- Joins a vacuum gripper frame to a robot and shares one vacuum line among its hoses. 1,000 a year.
- Datum: the robot's flange face and axis.
- Robot flange: four M5 threads on a 31.5 mm circle, 20 H7 recess, 5 H7 pin hole on the same circle midway between two threads. A bought stepped pin has a 3 mm shank, 4 mm long, for this part. Screws are M5 x 12 with heads 8.5 x 5 mm, put in from the frame's side.
- Frame: seats 67 mm from the datum on 3 mm thick feet, with four M5 x 12 screws on a 31.5 mm circle at 45 degrees. The feet have straight inner edges 13 mm apart, which must centre it crosswise and clock it.
- Four R1/8 fittings, 90 degrees apart between those screws, centred 61 mm from the datum. One spare M5 port on the axis.
- Load: 58 N along the axis, or 3 N m of bending.
- The frame must return to its place after refitting.

Two discs on a solid neck do both jobs in one piece. It is turned from bar in 6061-T6, then milled, drilled and tapped, and anodised.

The robot disc is 5 mm thick, so an M5 x 12 screw keeps 7 mm of thread in the flange. The neck is 20 mm across: the screw heads reach in to 11.5 mm from the axis, and the neck's 1 mm fillet ends at 11 mm. The discs stand 50 mm apart, room to bring in a 17 mm long screw and a short key.

The front disc is 12 mm thick, which leaves 1.1 mm on each side of a 1/8 pipe thread. Two crossing 4 mm drillings join all the ports.

A 19.97 x 3 mm spigot centres the hub in the recess, and the pin clocks it. The pin has only one 3 mm hole, at 180 degrees, midway between two screws like the flange's own. A second one at -24 degrees would be of no use on this flange: with the screws lined up, it would lie 6.5 mm from the nearest place that the flange's pin hole can take, and a pin pressed in there would keep the hub off the flange. On the front, a key 12.95 mm wide and 1.5 mm high fits between the feet with 0.05 mm of play. Along the feet only the screws place the frame: in the feet's 5.2 mm holes it can return about 0.2 mm off, which suction cups allow.

The model, in CadQuery:

```python
"""Hub."""

from math import radians, tan
import cadquery as cq

M5 = 5
M5_CORE = 4.2
M5_CLEAR = 5.2
PIPE = 9.73
PIPE_CORE = 8.6
BOLT_CIRCLE = 31.5
FLANGE_RECESS = 20
EDGE = 0.3  # broken edges and lead-ins
PLAY = 0.05  # of a slip fit
HUB_D, HUB_LENGTH = 40, 67
ROBOT_DISC, PORT_DISC = 5, 12
NECK_D, NECK_FILLET = 20, 1
SPIGOT_D, SPIGOT_LENGTH, SPIGOT_LEAD = FLANGE_RECESS - 0.03, 3, 0.5  # centres the tool in the flange's recess once anodised
PIN_D, PIN_ANGLE = 3, 180  # midway between two screws, as the flange's pin hole is
KEY_LENGTH, KEY_HEIGHT = 36, 1.5  # lies between the frame's feet, centres the frame crosswise and clocks it
PORT_Z = HUB_LENGTH - PORT_DISC / 2
PORT_THREAD, PORT_DEPTH = 10, 11.5  # 7.4 of full thread all round, and the tap's lead
GALLERY_D = 4  # cross drillings that join the ports
CENTRE_THREAD = 4.8  # the spare M5 port
FOOT_GAP = 13
KEY_WIDTH = FOOT_GAP - PLAY
KEY_X = HUB_LENGTH + KEY_HEIGHT


def revolved(points):
    """A solid from (radius, z) corners, revolved about Z."""
    return cq.Workplane("XZ").polyline(points).close().revolve(360, (0, 0, 0), (0, 1, 0))


def drill_point(d):
    return d / 2 / tan(radians(59))


def tapped_hole(major, thread, core, depth):
    """What countersink, tap and drill take out below z = 0."""
    return revolved([(0, 0), (major / 2 + EDGE, 0), (major / 2, -EDGE), (major / 2, -thread), (core / 2, -thread), (core / 2, -depth),
                     (0, -depth - drill_point(core))])


r, neck, disc = HUB_D / 2, NECK_D / 2, HUB_LENGTH - PORT_DISC
port_hole, centre_hole = tapped_hole(PIPE, PORT_THREAD, PIPE_CORE, PORT_DEPTH), tapped_hole(M5, CENTRE_THREAD, M5_CORE, KEY_X - PORT_Z)
hub = (
    revolved([(0, 0), (r, 0), (r, ROBOT_DISC), (neck, ROBOT_DISC), (neck, disc), (r, disc), (r, HUB_LENGTH), (0, HUB_LENGTH)])
    .edges(cq.selectors.RadiusNthSelector(0)).fillet(NECK_FILLET)
    .edges(cq.selectors.RadiusNthSelector(-1)).chamfer(EDGE)
)

# Robot face: the spigot, four bolt holes and the locating pin's hole
spigot = cq.Workplane("XY").circle(SPIGOT_D / 2).extrude(-SPIGOT_LENGTH).faces("<Z").chamfer(SPIGOT_LEAD)
bolt_holes = cq.Workplane("XY").polarArray(BOLT_CIRCLE / 2, 45, 360, 4).circle(M5_CLEAR / 2).extrude(ROBOT_DISC)
pin_hole = cq.Workplane("XY").polarArray(BOLT_CIRCLE / 2, PIN_ANGLE, 360, 1).circle(PIN_D / 2).extrude(ROBOT_DISC)
hub = hub.union(spigot).cut(bolt_holes).cut(pin_hole)

# Frame's face: the key, four M5 threads and the M5 port
frame_face = cq.Workplane("XY", origin=(0, 0, HUB_LENGTH))
key = (
    frame_face.circle(KEY_LENGTH / 2).extrude(KEY_HEIGHT)
    .intersect(cq.Workplane("XY", origin=(0, 0, HUB_LENGTH)).box(HUB_D, KEY_WIDTH, KEY_HEIGHT, centered=(True, True, False)))
    .faces(">Z").chamfer(EDGE)
)
hub = (
    hub.union(key)
    .copyWorkplane(cq.Workplane("XY", origin=(0, 0, HUB_LENGTH)))
    .polarArray(BOLT_CIRCLE / 2, 45, 360, 4)
    .cskHole(M5, M5 + 2 * EDGE, 90, PORT_DISC)
    .cut(centre_hole.translate((0, 0, KEY_X)))
)

# Four Rp1/8 ports, tapped parallel, on one vacuum gallery
port = port_hole.rotate((0, 0, 0), (0, 1, 0), 90).translate((r, 0, PORT_Z))
for angle in range(0, 360, 90):
    hub = hub.cut(port.rotate((0, 0, 0), (0, 0, 1), angle))
for plane in ("XZ", "YZ"):
    hub = hub.cut(cq.Workplane(plane, origin=(0, 0, PORT_Z)).circle(GALLERY_D / 2).extrude(HUB_D / 2, both=True))

result = hub
```
